Core of a rocking roller in a lint brush. Two work side by side as mirror images, 28.5 mm apart. Datum: its axis and mid-length; angles from the front, positive toward the other roller; mm.

- Fine pad: 1.5 thick, 80 long, from -80° to 0°. Its front end folds inward, 1.5 to 3 beside the centre line, reaching to 9 from the axis.
- Coarse stripper: 2 thick, 80 long, from 21° to 95°. Both cloths reach radius 14.5.
- Cover: closes the rear from a flat 5 behind the axis.
- Bearings: behind, 5.2 half bores, 44.3 to 45.7 from the middle; in front, at the housing's lower end, 7.2 half bores, 42.3 to 43.9; at its upper end, a shelf 2 thick, notched to 7.2 from 42.3 to 44.3, then 5.2 half bores to 45.8.
- Stops: housing faces in the plane of the axes, starting 42.3 from the middle. Swing 160°.
- Return spring at one end, 46 to 51 out: 7.1 inside at its tightest, with a 0.5 wire end across the axis.
- Load: 15 N of drag at the cloth.
- 400,000 a year, both sides together.

Mirrored positions suggest two mouldings, but this one is laid out so that, turned end for end, it serves the other side.

It is moulded in ABS and parted through the shafts. A solid core would be heavy and sink, so it is hollow and open at the flat, with 3 mm end walls. Rims of 13.7 mm radius leave the pile 0.8 mm proud. The recesses seat the pad at 13 mm and the stripper at 12.5 mm, and their walls lean so that they draw. A slot through the wall takes the pad's folded end.

Each end has a 7 mm hub, a 5 mm shaft and a 1.8 mm high lug. The lug fills 20°, which is what a 160° swing leaves of half a turn. Drag of 15 N makes 218 N mm, or 26 N on the two lugs.

One shaft goes on as a 6.4 mm arbor, with a 1 mm slot for the spring's end.

The part in FreeCAD (millimetres):

```python
"""Roller. The left one; turned end for end it is the right one."""

import FreeCAD as App
import Part
from FreeCAD import Vector
from math import cos, hypot, radians, sin, tan

DRAFT, RIB_DRAFT = 1, 0.6
ROLLER_L = 84
RIM_R = 13.7
RIM_EDGE = 0.6
PILE_R = 14.5
CLOTH_L, CLOTH_PLAY = 80, 0.15
PAD_ARC = (-80, 0)  # from its rear edge to its fold
PAD_T, PAD_CORNER = 1.5, 2
FOLD_R, TUCK_L = 1.5, 2.5  # the pad's front end folds down into a slot
STRIPPER_T, STRIPPER_ARC, STRIPPER_CUT = 2, (21, 95), (3.2, 6)  # its front corners are cut off, so far across and along
CHORD_Y, HOLLOW_R, HOLLOW_Y, HOLLOW_BLEND, ROLLER_END_T = 5, 10.3, -0.5, 1, 3  # the hollow side
HUB_D = 7  # it runs in the front half bores
SHAFT_D = 5
SHAFT_L = 4.5
SWING = 160  # the fabric turns a roller in until all the pad has met the other's stripper
LUG_R = 13
LUG_H = 1.8
FOLD_Y = PILE_R - PAD_T - FOLD_R
ARBOR_D, ARBOR_L, SLOT_W, SLOT_L = 6.4, 4.3, 1, 5  # on one stub shaft, slotted for the tang


def across(y, length, depth, draft, x=(-20, 20)):
    """A block that runs from y toward the front, along the moulds' pull, with draft on its end walls."""
    rear = length / 2
    front = rear - depth * tan(radians(draft))
    return Part.makeWedge(x[0], y - depth, -front, -rear, x[0], x[1], y, front, rear, x[1])


def across_both(length, depth):
    """A block that narrows from the axis toward the front and the rear."""
    half = across(0, length, depth, RIB_DRAFT)
    return half.fuse(half.mirror(Vector(0, 0, 0), Vector(0, 1, 0)))


def rod(radius, length):
    """A cylinder on the roller's axis, centred."""
    return Part.makeCylinder(radius, length, Vector(0, 0, -length / 2))


def roller_long(edges):
    """A profile in XY, extruded over the roller's length."""
    face = Part.Face(Part.Wire(edges))
    return face.extrude(Vector(0, 0, ROLLER_L)).translated(Vector(0, 0, -ROLLER_L / 2))


def roller_hollow():
    """Open on the roller's flat side."""
    r, slope = HOLLOW_R, tan(radians(DRAFT))
    x, y = r * cos(radians(DRAFT)), HOLLOW_Y - r * sin(radians(DRAFT))
    left, right = Vector(-x, y, 0), Vector(x, y, 0)
    arc = Part.Arc(left, Vector(0, HOLLOW_Y - r, 0), right).toShape()
    walls = Part.makePolygon([right, Vector(x + r * slope, y + r, 0), Vector(-x - r * slope, y + r, 0), left])
    # draft on the end walls
    ends = across(r, ROLLER_L - 2 * (ROLLER_END_T - r * slope), 30, DRAFT)
    hollow = roller_long([arc] + walls.Edges).common(ends)
    edges = [e for e in hollow.Edges if abs(e.CenterOfMass.z) > r and e.CenterOfMass.y < CHORD_Y]
    return hollow.makeFillet(HOLLOW_BLEND, edges)


def pad_recess():
    """From a shoulder that shields the pad's rear edge to a slot through the wall for its front end."""
    seat, width = PILE_R - PAD_T, 24
    depth = RIM_R + 1
    top = CLOTH_PLAY - seat * cos(radians(PAD_ARC[0]))
    bottom = top - depth
    x = FOLD_R + PAD_T - CLOTH_PLAY
    wide_x = x + depth * tan(radians(DRAFT))
    length = CLOTH_L + 2 * CLOTH_PLAY
    corner_x, corner_z = x - PAD_CORNER, length / 2 - PAD_CORNER

    middle = Part.makeWedge(
        x - width, bottom, -corner_z, -corner_z, x - width, wide_x, top, corner_z, corner_z, x
    )
    parts = [across(top, length, depth, -DRAFT, (x - width, corner_x))]
    # rounded corners, which widen with the draft
    for side in (-1, 1):
        z = side * corner_z
        section = Part.Face(
            Part.makePolygon(
                [
                    Vector(corner_x, top, z),
                    Vector(x, top, z),
                    Vector(wide_x, bottom, z),
                    Vector(corner_x, bottom, z),
                    Vector(corner_x, top, z),
                ]
            )
        )
        parts.append(section.revolve(Vector(corner_x, 0, z), Vector(0, -side, 0), 90))
    recess = middle.multiFuse(parts).removeSplitter()

    start, fold, end = Vector(-seat, 0, 0), Vector(0, -seat, 0), Vector(FOLD_R, -FOLD_Y, 0)
    c = cos(radians(45))
    core = roller_long(
        [
            Part.Arc(start, Vector(-seat * c, -seat * c, 0), fold).toShape(),
            Part.Arc(fold, Vector(FOLD_R * c, -FOLD_Y - FOLD_R * c, 0), end).toShape(),
        ]
        + Part.makePolygon([end, Vector(FOLD_R, 0, 0), start]).Edges
    )
    return recess.cut(core).cut(rod(FOLD_Y - TUCK_L, ROLLER_L))


def stripper_recess():
    """Its floor runs on straight behind the axis, so that it draws."""
    seat, rear = PILE_R - STRIPPER_T, CLOTH_PLAY - RIM_R * cos(radians(STRIPPER_ARC[1]))
    z, (cut_x, cut_z) = CLOTH_L / 2 + CLOTH_PLAY, STRIPPER_CUT
    depth = RIM_R + 1
    x = seat * sin(radians(STRIPPER_ARC[0]))
    slant = hypot(cut_x, cut_z)

    def outline(y, grow):
        """The recess at y, with all its sides moved out by grow."""
        z1 = z - cut_z + grow * (slant - cut_z) / cut_x
        x1 = x + cut_x - grow * (slant - cut_x) / cut_z
        z2, x2 = z + grow, x + RIM_R + grow
        return [
            Vector(x - grow, y, z1),
            Vector(x - grow, y, -z1),
            Vector(x1, y, -z2),
            Vector(x2, y, -z2),
            Vector(x2, y, z2),
            Vector(x1, y, z2),
        ]

    # wide at its front end, from where it narrows toward the rear
    wide = outline(rear - depth, depth * tan(radians(DRAFT)))
    narrow = outline(rear, 0)
    loops = [wide, narrow[::-1]]
    for i in range(len(wide)):
        j = (i + 1) % len(wide)
        loops.append([wide[j], wide[i], narrow[i], narrow[j]])
    faces = [Part.Face(Part.makePolygon(loop + loop[:1])) for loop in loops]
    recess = Part.Solid(Part.Shell(faces))

    left, right = Vector(-seat, 0, 0), Vector(seat, 0, 0)
    arc = Part.Arc(left, Vector(0, -seat, 0), right).toShape()
    walls = Part.makePolygon([right, Vector(seat, seat, 0), Vector(-seat, seat, 0), left])
    return recess.cut(roller_long([arc] + walls.Edges))


def drum():
    """The round body that the roller is cut from."""
    body = rod(RIM_R, ROLLER_L + 0.1)
    rims = [e for e in body.Edges if isinstance(e.Curve, Part.Circle)]
    # draft on both ends
    return body.makeFillet(RIM_EDGE, rims).common(across_both(ROLLER_L, RIM_R + 1))


# stop lugs, which fill what the swing leaves of half a turn, and hubs
lug_l = ROLLER_L + 2 * LUG_H + 1
roller = Part.makeCylinder(LUG_R, lug_l, Vector(0, 0, -lug_l / 2), Vector(0, 0, 1), 180 - SWING)
roller = roller.fuse(rod(HUB_D / 2, lug_l)).common(across_both(ROLLER_L + 2 * LUG_H, RIM_R))
roller = (
    roller.fuse(drum())
    .cut(Part.makeBox(40, RIM_R, 2 * ROLLER_L, Vector(-20, CHORD_Y, -ROLLER_L)))
    .fuse(rod(SHAFT_D / 2, ROLLER_L + 2 * SHAFT_L))
)

# the spring's arbor
arbor_z = -ROLLER_L / 2 - SHAFT_L - ARBOR_L
roller = roller.fuse(Part.makeCylinder(ARBOR_D / 2, ARBOR_L, Vector(0, 0, arbor_z))).cut(
    Part.makeBox(SLOT_W, 2 * ARBOR_D, SLOT_L, Vector(-SLOT_W / 2, -ARBOR_D, arbor_z))
)
roller = roller.removeSplitter()

result = roller.cut(pad_recess()).cut(stripper_recess()).cut(roller_hollow()).removeSplitter()
Part.show(result)
```
